A servo on the hinge line of a drone's right aileron turns that foam surface through ±22°, and this piece links the two. Measured from the servo's spline along the hinge (x outboard, y aft, z down), the spline is 4.9 mm across with 15 teeth, 3 mm long from x 0, and has an M2 thread in its end; the aileron begins at x 9 with a section that reaches from z -3.4 to z 10.5 near the hinge and ends at y 45, centred on z 8 and 3 mm thick. A rebate in its underside, open towards the servo and at the nose, reaches to x 19.2 and y 30.1 and leaves no foam below z 8.8. The wing leaves a radius of 5.2 mm free ahead of the axis, the servo stalls at 0.2 N·m, and 3,000 of this hand are used a year.

At stall the teeth take 0.2 N·m / 2.45 mm = 82 N between them. That is too much for foam but light work for glass-filled nylon, which moulds the spline directly. A 9 mm hub surrounds it and clears the 5.2 mm radius. An M2 screw through the hub keeps the arm on, with its head sunk in a recess.

From the hub the arm takes the aileron's own section, so it forms the surface's root with only two steps in the airflow: the hub, which stands 1.1 mm above the upper skin, and a hollow up to 1.7 mm deep in the underside, where the rebate stays open from the nose to the tab's front edge at y 10. Its lower nose slopes at 37° to a corner that lies 25° behind the vertical through the axis, which lets it swing 22° without touching the wing.

The arm is hollow from the servo's side, with 1.2 mm walls and a 1.6 mm end web that is glued to the foam. A tab, 20 mm wide, reaches 10 mm into the aileron. Alone it would carry the stall torque as 10 N over 200 mm², or 0.05 MPa.

The model, in build123d:

```python
"""Aileron arm right."""

import math
from build123d import *

edge_t = 3  # the thinnest trailing edge that bead foam fills
bevel = 25
spline_d, spline_l, spline_teeth = 4.9, 3, 15
arm_xs, arm_hub, arm_tab = (0.5, 9), 9, 10
aileron_arm = (45, 3.4, -10.5, -8)
aileron_tab = (10, 30, -8.8)
cut = Mode.SUBTRACT
tan = lambda degrees: math.tan(math.radians(degrees))


def peg(start, end, d, end_d=None):
    """A cylinder, or a cone, between two points."""
    way = Vector(end) - Vector(start)
    plane = Plane(start, z_dir=way)
    return Solid.make_cone(d / 2, end_d / 2, way.length, plane) if end_d else Solid.make_cylinder(d / 2, way.length, plane)


def prism(plane, points, start, end):
    return Solid.extrude(Face(Wire.make_polygon([plane.from_local_coords((*p, start)) for p in points])), plane.z_dir * (end - start))


def spline_shaft(start, end, play=0):
    """The toothed output of a servo, along x."""
    teeth = [Vector(spline_d / 2 + play - 0.3 * (k % 2), 0).rotate(Axis.Z, 180 * k / spline_teeth) for k in range(2 * spline_teeth)]
    return prism(Plane.YZ, [(p.X, p.Y) for p in teeth], start, end)


arm_wall, arm_screw_x = 1.2, spline_l + 1.5


def arm_outline(sizes):
    chord, top, bottom, tail = sizes
    return [(0, top), (0, -arm_hub / 2 + 0.5), (-bottom * tan(bevel), bottom), (chord, tail - edge_t / 2), (chord, tail + edge_t / 2)] if bottom < -arm_hub / 2 else \
           [(0, top), (0, bottom), (chord, tail - edge_t / 2), (chord, tail + edge_t / 2)]


def arm_pocket(sizes):
    with BuildPart() as pocket:
        with BuildSketch(Plane.YZ.offset(arm_xs[0])):
            Polygon(*arm_outline(sizes), align=None)
            offset(amount=-arm_wall, kind=Kind.INTERSECTION)
            with Locations((sizes[0], 0)):
                Rectangle(14, 40, mode=cut)
            Rectangle(arm_hub + 2, 40, mode=cut)
        extrude(amount=arm_xs[1] - arm_xs[0] - 1.6, dir=(1, 0, 0), taper=0.8)
    return pocket.part


def surface_arm(sizes, tab):
    """The green root of a control surface: splined on the servo, glued to the foam by its web and tab."""
    inner, outer = arm_xs
    with BuildPart() as arm:
        with BuildSketch(Plane.YZ.offset(outer)):
            Polygon(*arm_outline(sizes), align=None)
        extrude(amount=outer - inner, dir=(-1, 0, 0), taper=0.8)
        add(peg((outer, 0, 0), (inner, 0, 0), arm_hub, arm_hub - 0.3))
        add(arm_pocket(sizes), mode=cut)
        with BuildSketch(Plane.YZ.offset(outer)):
            with Locations(((tab[0] + tab[1]) / 2, tab[2] - 0.6)):
                Rectangle(tab[1] - tab[0], 1.2)
        extrude(amount=arm_tab, taper=0.6)
        add(spline_shaft(0, spline_l, 0.03), mode=cut)
        add(peg((0, 0, 0), (outer, 0, 0), 2.2), mode=cut)
        add(peg((arm_screw_x, 0, 0), (outer, 0, 0), 4.4, 4.6), mode=cut)
    return arm.part


def make_aileron_arm_left():
    return surface_arm(aileron_arm, aileron_tab)


piece = make_aileron_arm_left()
about = Plane.XY

with BuildPart() as part:
    add(mirror(piece, about, mode=Mode.PRIVATE))

result = part.part
```
